- Seal the joint where a granulator's bowl stands on its cabinet, so that wash water and powder can't run in to the drive below.
- Datum: the deck's top face, on the bowl's axis. The deck has a 202 mm hole. A round pedestal, 199 mm in diameter at deck level and 199.9 mm higher up, rises through it.
- The bowl's foot is a flat ring from 202 to 218 mm in diameter. Fully down, it stops 2.7 mm above the deck.
- Three small screws draw the bowl down. It must come to rest metal on metal on the pedestal, because that sets the impeller's gap; the seal may not hold it up.
- Washed daily; the bowl is lifted only for a spindle overhaul.
- 30 a year.

The seal has to fill a 2.7 mm gap without carrying the bowl, so it should be soft and narrow. I choose closed-cell EPDM sponge, which gives easily and doesn't soak up water.

- **Thickness:** 4 mm free. The joint squeezes it by 1.3 mm, about a third.
- **Bore:** 199 mm, the pedestal's own diameter, so the ring centres itself without glue. It stretches over the 199.9 mm part on the way down.
- **Outside:** 214 mm. Between the deck's hole and this edge, a band 6 mm wide is pinched. The edge stays 2 mm inside the foot's, and a wider band would only push harder against the three screws.

The ring is laser cut from sheet, since 30 a year don't pay for a cutting die.

The model, in CadQuery:

```python
"""Deck gasket. Narrow and soft: the bowl's three screws squeeze it until the floor lies on the pedestal."""

import cadquery as cq

PEDESTAL_R = 100
DECK_GASKET_T = 4
DECK_GASKET_W = 7
PEDESTAL_RELIEF = 0.5


def make_ring(bore, outside, high):
    """A flat ring that stands on z = 0, the deck's top face."""
    return cq.Workplane("XY").circle(outside / 2).circle(bore / 2).extrude(high)


result = make_ring(2 * (PEDESTAL_R - PEDESTAL_RELIEF), 2 * (PEDESTAL_R + DECK_GASKET_W), DECK_GASKET_T)
```
